This wheel turns a robot's forearm tube. It also passes a nut's clamping force to the tube's rear bearing, whose preload fitters reset by changing a shim, so it must slide off without a press.

- Datum: rear face of the bearing's inner ring (50 to 57 mm diameter). Positions run rearward.
- Tube seat: 47.98 mm, from −1 to 16 mm, with a 14 mm wide key standing 3.5 mm proud. The locknut, 65 mm across, follows behind.
- A casting wall lies at 1 mm, with a 72 mm opening for the bearing.
- Pinion: 14 teeth, module 1.25, shift +0.45 at 10 mm, tapered by 2° with its large end to the rear. Centre distance 70 mm. It slides to close the mesh and always has teeth from 1.8 to 17.5 mm.
- Torque 50 Nm, peak 130 Nm. Oil bath; 1,500 a year.

Since the wheel must come off by hand, it is not shrunk on. A 48 mm bore gives 0.02 mm of play on the seat, the key takes the torque and the nut clamps the stack. The key's force at peak is 130 Nm / 24 mm = 5.4 kN.

The wheel is 17 mm long, 1 mm more than the seat behind the datum, so the nut always bears on it and not on the tube. A 55 mm hub, 3 mm long, reaches through the casting's opening and presses only the inner ring. The teeth stay 2 mm clear of the wall.

The geometry gives 98 teeth, tapered by 2° with the large end forward, opposite to the pinion. Their 14 mm width lies inside the range that the pinion always covers. The peak tooth force is 2.1 kN, carried by hobbed, case-hardened and honed 16MnCr5.

CAD program (CadQuery, mm):

```python
"""Roll final wheel. Z runs forward along its axis, and the brief's datum lies at Z = 186."""

import math
import cadquery as cq

PRESSURE_ANGLE = 20
TAPER = 2

# Teeth
module, count, shift = 1.25, 98, -0.45
start, end, datum = 169, 183, 176
tip_edge = 0.5

# Boss, bore and keyway
boss, bore, boss_end = 55, 48, 186
edge = 0.4
key_width, key_height, key_sunk = 14, 9, 5.5


def polar(radius, angle):
    return (radius * math.cos(math.radians(angle)), radius * math.sin(math.radians(angle)))


def shift_at(level):
    return shift + (level - datum) * math.tan(math.radians(TAPER)) / module


def tip(level):
    return round(module * (count + 2 * (1 + shift_at(level))), 2)


def half_tooth(shift, radius):
    """Half the angle that an involute tooth takes at that radius."""
    pressure = math.radians(PRESSURE_ANGLE)
    local = math.acos(module * count / 2 * math.cos(pressure) / radius)
    return math.degrees((math.pi / 2 + 2 * shift * math.tan(pressure)) / count + math.tan(pressure) - pressure - math.tan(local) + local)


def tooth_gap(shift):
    """One flank of a gap that lies along X, from the root outward."""
    root, top = module * (count / 2 - 1.25 + shift), module * (count / 2 + 1.1 + shift)
    return [polar(r, 180 / count - half_tooth(shift, r)) for r in (root, 0.6 * root + 0.4 * top, top)]


def gap_wire(level):
    flank = tooth_gap(shift_at(level))
    other = [(u, -v) for u, v in flank]
    return (
        cq.Workplane("XY", origin=(0, 0, level))
        .moveTo(*flank[0])
        .threePointArc(flank[1], flank[2])
        .lineTo(flank[2][0] + 1, 0)
        .lineTo(*other[2])
        .threePointArc(other[1], other[0])
        .close()
        .val()
    )


def tapered_gaps():
    """The gaps of a wedged pair's gear, which have no backlash."""
    gap = cq.Solid.makeLoft([gap_wire(start), gap_wire(end)], True)
    return cq.Compound.makeCompound(
        [gap.moved(cq.Location((0, 0, 0), (0, 0, 1), 360 * (k + 0.5) / count)) for k in range(count)]
    )


# The blank, with its bore
first, last = tip(start + tip_edge) / 2, tip(end - tip_edge) / 2
blank = (
    cq.Workplane("XZ")
    .polyline([
        (first - tip_edge, start),
        (first, start + tip_edge),
        (last, end - tip_edge),
        (last - tip_edge, end),
        (boss / 2, end),
        (boss / 2, boss_end - edge),
        (boss / 2 - edge, boss_end),
        (bore / 2 + edge, boss_end),
        (bore / 2, boss_end - edge),
        (bore / 2, start + edge),
        (bore / 2 + edge, start),
    ])
    .close()
    .revolve(360, (0, 0), (0, 1))
)

keyway_top = round(bore / 2 + key_height - key_sunk + 0.2, 1)
keyway = cq.Workplane("XY", origin=(0, 0, start)).box(
    keyway_top, key_width, boss_end - start, centered=(False, True, False)
)

result = blank.cut(cq.Workplane(obj=tapered_gaps())).cut(keyway)
```
